Two aluminium uprights carry a robot's climbing arms, and two crossbars hold them parallel. This note is about the lower one. We make one a year.

The uprights are 6061 square tube, 31.75 wide with 1.6 walls. Their facing sides are 570.5 mm apart and flat. With the floor as datum, this bar's axis is 710 up, on the uprights' centre line, and the upper bar's is 838 up. The joints are permanent. Inside each upright a slider passes the joint, so nothing may come through the wall.

When the robot hangs, the arms can grip the rung unevenly and push the uprights apart or together with about 100 N at 1,509 above the floor. With the upper bar as the other support, that puts about 520 N along this one. Indoors and dry.

The bar works mainly as a tie and strut between two flat faces, so round tube sawn square fits without coping. I weld it, since a bolt would have to come through the upright's wall into the slider's way. That asks for the uprights' own alloy, 6061-T6, and the same 1.6 mm wall, so both sides of the seam heat alike. A seam can sink through a wall that thin, so I weld over a backing bar inside the upright, then dress the bore until the slider falls through.

A diameter of 19.05 mm leaves 6.3 mm of flat face each side for the weld. As a pin-ended strut the tube buckles at π² × 69,000 × 3,367 / 570.5² = 7.0 kN, far above 520 N, and the direct stress is only 6 MPa.

Once both ends are welded the tube is sealed, and hot air would blow through the last of the seam. A 3 mm hole in one wall at the middle lets it out.

The part in CadQuery (millimetres):

```python
"""Low crossbar, drawn along z with the origin at its middle, which is 710 above the floor; +x, the vent's side, points down.

The rails named below are the chassis's; they set how far apart the uprights stand.
"""

import cadquery as cq

IN = 25.4
SHEET = 3.04
HOLE_IN = 16.5  # first row of flange holes, from the web's outer face
COLUMN_X = [(k + 0.5) * IN / 2 for k in range(-27, 27)]  # flange holes of the end rails
OUTER_HOLE_X = COLUMN_X[-1]
OUTER_X = OUTER_HOLE_X - HOLE_IN  # the outer rail's face toward the wheels
UPRIGHT = 1.25 * IN
WALL = 1.6
MAST_X = OUTER_X - SHEET - UPRIGHT / 2
LOW_BAR_D = 0.75 * IN
VENT_D = 3
BAR_L = 2 * MAST_X - UPRIGHT
d = LOW_BAR_D

bar = (
    cq.Workplane("XY")
    .circle(d / 2)
    .circle(d / 2 - WALL)
    .extrude(BAR_L / 2, both=True)
)
bar = bar.cut(cq.Workplane("YZ").circle(VENT_D / 2).extrude(d / 2))  # vents the welds

result = bar
```
